Inside a plasma cutter, the solder side of the main board faces the earthed steel side of the cover at a distance of 10 mm, and screw heads on the board stand out by 4 mm. The board carries 325 V DC, and conductive dust blows through the case. This part insulates the cover's inner face there and stays on the cover when it is lifted off. The flat area free of chassis flanges is 232 mm long and 183 mm high; the cover slides down over the chassis, so nothing may reach past that area. 4,000 a year.

All that is needed is a flat barrier which doesn't keep burning and doesn't catch on the chassis. I cut it from 0.5 mm flame-retardant polycarbonate, which withstands far more than 325 V through its thickness and still leaves 5.5 mm of air to the screw heads.

At 228 x 179 mm it stays 2 mm inside the free area all round, enough for placing it by hand. The corners have a 3 mm radius, so they don't lift easily when the cover slides. It has no holes, because double-sided tape holds it, and one stroke of a steel-rule die cuts the outline.

The model, in OpenSCAD:

```openscad
// Insulating sheet. It sticks inside the cover, across from the board's solder side, which so lies open when the cover is off.

$fn = 96;

FILM_T = 0.5;
FILM_SIZE = [228, 179];
FILM_R = 3;

// A centred rectangle, its corners rounded to r.
module centred(w, h, r) {
    offset(r) square([w - 2 * r, h - 2 * r], center = true);
}

linear_extrude(FILM_T) centred(FILM_SIZE[0], FILM_SIZE[1], FILM_R);
```
